- This is the base strip of a rocking carrier that joins a drive wheel to a caster on an indoor robot.
- Datum: x forward from the robot's middle, y from the strip's centre line, z = 0 at its underside.
- Drive wheel: its 15 mm axle lies across at x = -24, with a flat against z = 0. A block beneath clamps it with two M6 screws at x = -24 ± 13. The wheel's inner face is at y = 18.
- Caster: a plate 58 mm square under x = 173, with four M5 screws at ±22 mm.
- An upright steel rib is welded on top from x = -3 to 173.
- From x = 74 to 118 the strip swings inside a fork 30 mm wide. The fork's side away from the wheel is a wall that runs on back past the strip's rear end.
- A rubber buffer meets the underside at x = 52.
- Load: 1,000 N up at the tyre, 40 mm to the side of the centre line. The motor sits in the hub of the 150 mm wheel, so the clamped axle also passes its peak torque of 22 N m into the strip.
- 4,000 a year.

Behind the rib the strip stands alone, and there it is loaded worst. The tyre's 1,000 N acts 21 mm behind the rib's end and 40 mm to the side. The motor's 22 N m is a push of 293 N at the floor, 86 mm below the middle of the strip's thickness, and adds 25 N m of bending to the load's 21 N m. In a section of 27.5 x 10 mm that gives 101 MPa in bending and about 56 MPa in torsion, or roughly 140 MPa combined. It is somewhat more at the clamp screw's hole. S355 carries this easily, and 10 mm also gives the M5 and M6 screws a full thread without nuts.

The width follows from the neighbours. 27.5 mm leaves 1.25 mm on each side in the fork and 4 mm to the wheel. Only ahead of the fork, from x = 124, does the strip widen to 58 mm to back the whole caster plate.

It is laser-cut from plate. Welding the rib can bow the strip, so the carrier is then pressed straight until the axle's seat and the caster's lie in one plane again. Only after that are the threaded holes drilled and tapped, so that heat cannot shift them. Powder coat follows, with the threads and both seats masked: it would jam the screws, and under the axle it would creep and slacken the clamp.

The model, in build123d:

```python
"""Bogie sole. The axle's upper flat and the caster's plate lie on its underside, which is z = 0."""

from math import radians, sin, tan
from build123d import *

def pair(x, y):
    return [(x, y), (x, -y)]


def quad(x, y):
    return pair(x, y) + pair(-x, y)


WHEEL_X = -24
CASTER_X = (173, -180)
CASTER_PLATE = 58
CASTER_HOLES = 22
BOGIE_W = 27.5
BOGIE_T = 10
CARRIER = (42, BOGIE_W, 20)
CLAMP_X = 13
CUT = Mode.SUBTRACT


def around(centres, points):
    return [(x + u, y + v) for x, y in centres for u, v in points]


def circles(points, d, mode=CUT):
    with Locations(*points):
        Circle(d / 2, mode=mode)


def rounded(points, radii=0):
    """A polygon with a radius at each corner."""
    radii = radii if isinstance(radii, (list, tuple)) else [radii] * len(points)
    corners = [Vector(*p) for p in points]
    turns = []
    for before, corner, after, r in zip(corners[-1:] + corners, corners, corners[1:] + corners[:1], radii):
        a, b = (before - corner).normalized(), (after - corner).normalized()
        half = radians(a.get_angle(b)) / 2
        turns.append([corner + a * (r / tan(half)), corner + (a + b).normalized() * (r / sin(half) - r), corner + b * (r / tan(half))] if r else [corner])
    edges = []
    for turn, following in zip(turns, turns[1:] + turns[:1]):
        edges += [Edge.make_three_point_arc(*turn)] if len(turn) == 3 else []
        edges += [Edge.make_line(turn[-1], following[0])] if (turn[-1] - following[0]).length > 1e-6 else []
    face = Face(Wire(edges))
    return face if face.normal_at().Z > 0 else -face


CLAMP_SCREWS = [(CLAMP_X, 0), (-CLAMP_X, 0)]

rear, half = WHEEL_X - CARRIER[0] / 2, CASTER_PLATE / 2
edge = [(CASTER_X[0] + half, half), (CASTER_X[0] - half, half), (CASTER_X[0] - half - 20, BOGIE_W / 2), (rear, BOGIE_W / 2)]
with BuildPart() as sole:
    with BuildSketch():
        add(rounded(edge + [(x, -y) for x, y in edge[::-1]], 5))
        circles(around([(CASTER_X[0], 0)], quad(CASTER_HOLES, CASTER_HOLES)), 5)
        circles(around([(WHEEL_X, 0)], CLAMP_SCREWS), 6)
    extrude(amount=BOGIE_T)

result = sole.part
```
